Please design the piece that closes the top and one side of a small junction box beside a robot track. We need 150 a year.

Datum: centre of the box's underside; y points to the open side. Three folded walls of 2 mm steel already stand there, 124 wide outside. Their folds have a 4 mm outside radius. Their tops are at 118 and their free ends at y = 53; the corners where these meet are rounded to 2 mm. The floor's top is at 6 and its edge at y = 55.

On the open side a drag chain ends. Its bracket takes two M4 screws at x = −37 and 47, height 68, and pulls with about 100 N. The cables enter by a rubber block that snaps into a 70 × 34 window in 2 mm sheet, centred on x = 5, height 28. An M6 earth stud stands in the top at x = 19, y = −11.

Splashes must not get in (IP54). The inside is reached from below.

Top and side can be one sheet with a single fold, which saves a seam at the edge where water would collect. I use 2 mm DC01, the same thickness as the walls, so it can be TIG-welded to them and to the floor all round and coated with the box.

The top lies on the walls at 118 and brings the box to 120. The folded side covers their free ends and stands on the floor at 6. Two corners of the top have a 4 mm radius, to follow the folded walls beneath.

The window is 70 × 34 with 5 mm corners. Sheet of 2 mm gives an M4 screw fewer than three threads, so the chain's two holes are 5.4 mm, for self-clinching nuts. The earth stud has a 6.6 mm hole. Round it the underside of the top is masked before coating, 14 mm across, so that the earth lead's terminal sits on bare steel.

The part in CadQuery (millimetres):

```python
"""Fixed box lid."""

import cadquery as cq

CLEAR = {3: 3.4, 4: 4.5, 5: 5.5, 6: 6.6, 8: 9, 10: 11, 12: 13.5, 16: 18}
CLINCH_HOLE = 5.4

CHAIN_X = -293
CHAIN_H = 56
SHEET_T = 2
TRAY_Z = 120
CHAIN_LOW = TRAY_Z + CHAIN_H / 2
BOX_X, BOX_Z = -298, TRAY_Z  # middle, underside
BOX_W, BOX_L, BOX_H = 124, 110, 120
FLOOR_T = 6
CHAIN_EARS, CHAIN_WINDOW, ENTRY_LIP = (84, 68), (70, 34), 3

# The middle of the opening for the chain's cables, in the box's wall on +y.
x = CHAIN_X - BOX_X
y = BOX_L / 2
z = max(CHAIN_LOW - BOX_Z, FLOOR_T + ENTRY_LIP + CHAIN_WINDOW[1] / 2)

# The top, folded down into the wall that the chain ends on.
# The inside radius is one thickness.
t = SHEET_T
lid = (
    cq.Workplane("YZ")
    .moveTo(-y, BOX_H - t)
    .lineTo(y - 2 * t, BOX_H - t)
    .tangentArcPoint((y - t, BOX_H - 2 * t), relative=False)
    .lineTo(y - t, FLOOR_T)
    .lineTo(y, FLOOR_T)
    .lineTo(y, BOX_H - 2 * t)
    .tangentArcPoint((y - 2 * t, BOX_H), relative=False)
    .lineTo(-y, BOX_H)
    .close()
    .extrude(BOX_W / 2, both=True)
    .edges("|Z and <Y")
    .fillet(2 * t)
)

window = (
    cq.Workplane("XZ")
    .center(x, z)
    .rect(*CHAIN_WINDOW)
    .extrude(-y)
    .edges("|Y")
    .fillet(5)
)

ear_z = CHAIN_LOW - BOX_Z + CHAIN_EARS[1] / 2 + 6
chain_nuts = (
    cq.Workplane("XZ", origin=(0, y, 0))
    .pushPoints([(x - CHAIN_EARS[0] / 2, ear_z), (x + CHAIN_EARS[0] / 2, ear_z)])
    .circle(CLINCH_HOLE / 2)
    .extrude(SHEET_T)
)

earth = (
    cq.Workplane("XY", origin=(19, -11, BOX_H))
    .circle(CLEAR[6] / 2)
    .extrude(-SHEET_T)
)

result = lid.cut(window).cut(chain_nuts).cut(earth)
```
